- Two of these carry the spring barrel of a robot's weight balancer between two iron cheeks, one from each side. The barrel swings about 40° on them.
- Measured inward from the cheek's machined outer face, which is about 112 mm across: the cheek's bore is 36 mm and 34 mm long.
- A sealed spherical roller bearing in the barrel, 30 mm bore and 25 mm wide, takes 38 to 63 mm.
- Nothing else holds the barrel sideways.
- Fitting and removal are from outside, with the barrel in place; expect the piece to stick after years in a dusty hall.
- For both, the robot's lower arm stands 18° forward, and a 4 mm packer between the eye of the balancer's rod and the rod's guide takes the springs' force.
- Load: 13 kN across the axis at the bearing, from half the springs' 26 kN.
- 600 a year.

The load acts 50.5 mm inside the cheek's face, 16.5 mm beyond the end of its bore. At the step from 36 to 30 mm the lever is 12.6 mm, so 164 N m gives about 62 MPa in the 30 mm section. 42CrMo4 carries that with plenty in hand. Journal and flange are turned in one chucking, so they run true, and the bearing's seat is ground.

The 29.98 mm journal slides into the bearing. The step to 35.96 mm ends 0.1 mm short of the inner ring; the two trunnions' steps thus hold the barrel sideways without squeezing it.

Outside, an 88 by 10 mm flange is held by four M8 screws on a 68 mm circle. Two M8 threads between them take jacking screws, which push the trunnion out when it has stuck. The packer must be in before the four screws are loosened: without it the springs still load the journal with up to 13 kN, and the barrel jumps as the journal comes free.

The model, in build123d:

```python
"""Trunnion. z = 0 is the cheek's machined outer face and z points outward, so depths into the cheek are negative."""

import math
from typing import NamedTuple
from build123d import *

CENTRE = [(0, 0)]


def polar(r, angle, about=(0, 0)):
    return (about[0] + r * math.cos(math.radians(angle)), about[1] + r * math.sin(math.radians(angle)))


def circle_of(count, d, first=0, about=(0, 0)):
    return [polar(d / 2, first + 360 * k / count, about) for k in range(count)]


class Hub(NamedTuple):
    """A circle that an outline wraps."""
    x: float
    y: float
    r: float


class Holes(NamedTuple):
    """Holes in the face that looks toward side, at that level. Spots are the other two coordinates, in x, y, z order."""
    name: str
    side: str
    level: float
    spots: list
    d: float
    depth: float
    kind: str = "drill"  # drill (through), blind, ream, tap or tap through
    counterbore: tuple = ()
    pitch: float = 0
    turn: float = 0  # of the face, about z


class Seat(NamedTuple):
    """A round machined recess from level down to floor; cored is the hole that is there before."""
    name: str
    side: str
    level: float
    spots: list
    d: float
    floor: float
    cored: float = 0
    fit: bool = False
    lead: tuple = ()  # width and length of a lead-in that isn't the usual one


class Flat(NamedTuple):
    """A rectangular patch that is milled down to level, from so high above it."""
    name: str
    side: str
    level: float
    spots: list
    size: tuple
    high: float = 3


LEAD_IN = 0.8
PLAY = 0.04  # off a pilot's or a journal's diameter
PRESS = 0.02
CLEAR = {3: 3.4, 4: 4.5, 5: 5.5, 6: 6.6, 8: 9, 10: 11, 12: 13.5, 16: 17.5, 20: 22}
PIVOT_CAP_T = 10
CHEEK_IN, CHEEK_OUT = 151, 183  # from the balancer's plane
BALANCER_BEARING = (30, 62, 25)
TRUNNION_D, TRUNNION_CAP_D, TRUNNION_CIRCLE = 36, 88, 68
TRUNNION_FACE = CHEEK_OUT + 2
FORK_PIN_D = BALANCER_BEARING[0]


def outline(nodes, inset=0):
    """A face bounded anticlockwise by lines that wrap each Hub and turn at each corner (x, y, radius)."""
    def tangents(circles):
        ways = []
        for (a, ra), (b, rb) in zip(circles, circles[1:] + circles[:1]):
            ways.append((b - a).normalized().rotate(Axis.Z, math.degrees(math.asin((ra - rb) / (b - a).length))))
        return ways

    def left(way):
        return Vector(-way.Y, way.X)

    ways = tangents([(Vector(n[0], n[1]), n.r if isinstance(n, Hub) else 0) for n in nodes])
    arcs = []
    for node, before, after in zip(nodes, ways[-1:] + ways, ways):
        centre, r = Vector(node[0], node[1]), node[2]
        turn = math.degrees(math.atan2(before.cross(after).Z, before.dot(after)))
        if isinstance(node, Hub):
            turn %= 360
        else:
            r = math.copysign(r, turn)
            centre += left(before) * r - before * (r * math.tan(math.radians(turn / 2)))
        arcs.append([centre - left(before).rotate(Axis.Z, turn * k / 2) * (r - inset) for k in range(3)])
    edges = []
    for arc, following in zip(arcs, arcs[1:] + arcs[:1]):
        if (arc[0] - arc[2]).length > 1e-6:
            edges.append(Edge.make_three_point_arc(*arc))
        edges.append(Edge.make_line(arc[2], following[0]))
    return Face(Wire(edges))


def oblong(x0, x1, y0, y1, r=0):
    return [(x0, y0, r), (x1, y0, r), (x1, y1, r), (x0, y1, r)]


def prism(nodes, start, end, plane=Plane.XY, edge=0, inset=0):
    """An outline drawn out from start to end along the plane's normal, with rounded edges."""
    with BuildPart() as body:
        extrude(plane.offset(start) * outline(nodes, inset), amount=end - start, dir=plane.z_dir)
        if edge:
            ends = body.faces().filter_by(plane)
            fillet(ends.edges(), edge)
    return body.part


def turned(profile):
    """A body of revolution about z through the points (radius, z)."""
    with BuildPart() as body:
        with BuildSketch(Plane.XZ):
            Polygon(*profile, align=None)
        revolve(axis=Axis.Z)
    return body.part


def on_face(side, level, spot):
    """The place of a spot on a face, with z pointing out of the metal."""
    axis, point, normal = "XYZ".index(side[1]), list(spot), [0, 0, 0]
    point.insert(axis, level)
    normal[axis] = 1 if side[0] == "+" else -1
    return Plane(tuple(point), (0, 1, 0) if axis == 0 else (1, 0, 0), tuple(normal)).location


def mouths(cut):
    turn = Rot(0, 0, cut.turn if isinstance(cut, Holes) else 0)
    return [turn * on_face(cut.side, cut.level, spot) for spot in cut.spots]


def cutters(cut):
    """What a machined feature takes away."""
    if isinstance(cut, Flat):
        tool = prism(oblong(-cut.size[0] / 2, cut.size[0] / 2, -cut.size[1] / 2, cut.size[1] / 2, 9.5), 0, cut.high + 2)
    elif isinstance(cut, Seat):
        r, deep, (wide, long) = cut.d / 2, abs(cut.level - cut.floor), cut.lead or (LEAD_IN, LEAD_IN)
        tool = turned([(0, -deep), (r, -deep), *([(r, -long), (r + wide, 0)] if cut.fit else [(r, 0)]), (0, 0)])
    else:
        mouth = [(cut.d / 2, 0)]
        if cut.counterbore:
            wide, deep = cut.counterbore
            mouth = [(cut.d / 2, -deep), (wide / 2, -deep), (wide / 2, 0)]
        tip = 0.3 * cut.d * (cut.kind == "blind")
        tool = turned([(0, -cut.depth - tip), (cut.d / 2, -cut.depth), *mouth, (0, 0)])
    return [mouth * tool for mouth in mouths(cut)]


def features(*cuts):
    return {cut.name: cut for cut in cuts}


BARREL_PAD = CHEEK_IN - 4  # clear of the cast cheeks: the trunnions' shoulders locate the barrel
BARREL_SEAT = BARREL_PAD - BALANCER_BEARING[2]


def chamfered(profile, c, only_at):
    """A stepped profile, drawn anticlockwise, with its square outer corners broken: all, or those at one level."""
    points = []
    for before, point, after in zip(profile[-1:] + profile, profile, profile[1:] + profile[:1]):
        a, b = Vector(*point) - Vector(*before), Vector(*after) - Vector(*point)
        if point[0] and only_at in (None, point[1]) and a.normalized().cross(b.normalized()).Z > 0.99:
            points += [(p.X, p.Y) for p in (Vector(*point) - a.normalized() * c, Vector(*point) + b.normalized() * c)]
        else:
            points.append(point)
    return points


def stepped(outside, inside=(), c=LEAD_IN, only_at=None):
    """The profile of steps (diameter, from z, to z), each list from the bottom up; a gap between two steps is a cone."""
    bore = [(d / 2, z) for d, *ends in inside for z in ends] or [(0, outside[0][1]), (0, outside[-1][2])]
    return chamfered([(d / 2, z) for d, *ends in outside for z in ends] + bore[::-1], c, only_at)


TRUNNION_JOURNAL = (FORK_PIN_D - PRESS, BARREL_SEAT - TRUNNION_FACE, BARREL_PAD + 0.1 - TRUNNION_FACE)
TRUNNION_PIN = stepped([TRUNNION_JOURNAL, (TRUNNION_D - PLAY, TRUNNION_JOURNAL[2], 0), (TRUNNION_CAP_D, 0, PIVOT_CAP_T)], c=0.5)
TRUNNION_CUTS = features(Holes("screws", "+Z", PIVOT_CAP_T, circle_of(4, TRUNNION_CIRCLE), CLEAR[8], PIVOT_CAP_T),
                         Holes("jacking threads", "+Z", PIVOT_CAP_T, circle_of(2, TRUNNION_CIRCLE - 8, 135), 8, PIVOT_CAP_T, "tap through"),
                         Holes("centre", "+Z", PIVOT_CAP_T, CENTRE, 4, 3, "blind"))
blank = turned(TRUNNION_PIN)
cuts = TRUNNION_CUTS

with BuildPart() as piece:
    add(blank)
    add([tool for cut in cuts.values() for tool in cutters(cut)], mode=Mode.SUBTRACT)

result = piece.part
```
